To set how fast a gripper closes, a user turns this needle with a small screwdriver and locks it with an M3 nut. From the body's face, inward: a housing holds it, with an M3 thread from 2 mm outside to 2.5 mm deep, then a 4 mm bore to 7.5 mm. Air at up to 0.7 MPa, sometimes damp, flows both ways between the space beyond that and a 2.5 mm reamed hole, which runs from 12.5 to 15.5 mm deep. Four turns should take it from shut to fully open, with an even change each turn, and it must stop against the housing before it can come out. No air may leak past it to the outside. The locknut is 1.5 mm thick and sits on the housing's outer end. Yearly need: 3,000.

Damp air and a screwdriver slot call for a strong stainless steel, so it is turned from 420 and passivated. The taper is cut true to the thread, because it has only 0.01 mm a side in its hole.

The taper is 2.48 mm at its root, 2.3 mm long and 1.5° a side. Just off its seat it leaves 0.08 mm², and each 0.5 mm turn adds 0.1 mm². It stays in the hole through all four turns. A 90° cone behind it does the shutting on the hole's edge, since so slim a taper would wedge.

A 3.94 mm collar carries a 1 mm O-ring in the housing's bore and meets the end of the bore when fully open. The M3 thread is long enough to fill the locknut even when shut. Outside, the end steps down to 2.2 mm, with a 0.5 mm slot.

The part in build123d (millimetres):

```python
"""Speed needle, drawn three turns open: z = 0 is the body's face, and z points out of it."""

from math import radians, tan
from build123d import *

M3 = (3, 0.5, 2.5)
FINE_EDGE = 0.2
VALVE_DEPTH = 12.5
SEAT_D = 2.5
NEEDLE_SEAL = (2.5, 1, 2.5, 1.3)
HOUSING_BORE = 4
HOUSING_SHOULDER = 2.5
NEEDLE_TOP, NEEDLE_THREAD_TOP, NEEDLE_END_D, NEEDLE_END_R = 6.5, 5, 2.2, 0.6
NEEDLE_SLOT_W, NEEDLE_SLOT_DEPTH = 0.5, 0.9
NEEDLE_IN, NEEDLE_OUT = 1.5, 0.5  # travel to the seat and to the housing's shoulder
COLLAR_D, COLLAR_LAND = HOUSING_BORE - 0.06, 0.8
UNDERCUT_D, UNDERCUT_W = 2.3, 1.3  # thread relief
TAPER_D, TAPER_L, TAPER_ANGLE = SEAT_D - 0.02, 2.3, 1.5  # the metering taper, degrees a side; it stays in its seat over all four turns
STEM_D, SHUT_OFF_ANGLE = 3.2, 45  # a blunt cone lands on the seat, so that the taper can't wedge
COLLAR_TOP = -HOUSING_SHOULDER - NEEDLE_OUT
NEEDLE_SEAL_Z = COLLAR_TOP - COLLAR_LAND - NEEDLE_SEAL[3]
COLLAR_LOW = NEEDLE_SEAL_Z - COLLAR_LAND
NEEDLE_END_LOW = NEEDLE_THREAD_TOP + (M3[0] - NEEDLE_END_D) / 2
SHUT_OFF_SLOPE = tan(radians(SHUT_OFF_ANGLE))
TAPER_TOP = NEEDLE_IN - VALVE_DEPTH - (SEAT_D - TAPER_D) / 2 / SHUT_OFF_SLOPE
STEM_LOW = TAPER_TOP + (STEM_D - TAPER_D) / 2 / SHUT_OFF_SLOPE
NEEDLE_TIP, TIP_D = TAPER_TOP - TAPER_L, TAPER_D - 2 * TAPER_L * tan(radians(TAPER_ANGLE))
UNDER_TOP = (Align.CENTER, Align.CENTER, Align.MAX)


def half_section(outline):
    """The sketch to revolve about z, from (diameter, z) corners."""
    with BuildSketch(Plane.XZ) as section:
        with BuildLine():
            Polyline([(d / 2, z) for d, z in outline], close=True)
        make_face()
    return section.sketch


def gland(seal, face_d, z):
    """Corners of an O-ring's groove in a face of that diameter, from z upward."""
    floor_d, width = seal[2:]
    return [(face_d, z), (floor_d, z), (floor_d, z + width), (face_d, z + width)]


with BuildPart() as needle:
    revolve(half_section([
        (0, NEEDLE_TIP), (TIP_D, NEEDLE_TIP), (TAPER_D, TAPER_TOP), (STEM_D, STEM_LOW), (STEM_D, COLLAR_LOW), (COLLAR_D, COLLAR_LOW),
        *gland(NEEDLE_SEAL, COLLAR_D, NEEDLE_SEAL_Z), (COLLAR_D, COLLAR_TOP - FINE_EDGE), (COLLAR_D - 2 * FINE_EDGE, COLLAR_TOP),
        (UNDERCUT_D, COLLAR_TOP), (UNDERCUT_D, COLLAR_TOP + UNDERCUT_W), (M3[0], COLLAR_TOP + UNDERCUT_W),
        (M3[0], NEEDLE_THREAD_TOP), (NEEDLE_END_D, NEEDLE_END_LOW), (NEEDLE_END_D, NEEDLE_TOP), (0, NEEDLE_TOP),
    ]), Axis.Z)
    fillet(needle.edges().sort_by(Axis.Z)[-1], NEEDLE_END_R)
    with Locations((0, 0, NEEDLE_TOP)):
        Box(M3[0], NEEDLE_SLOT_W, NEEDLE_SLOT_DEPTH, align=UNDER_TOP, mode=Mode.SUBTRACT)

result = needle.part
```
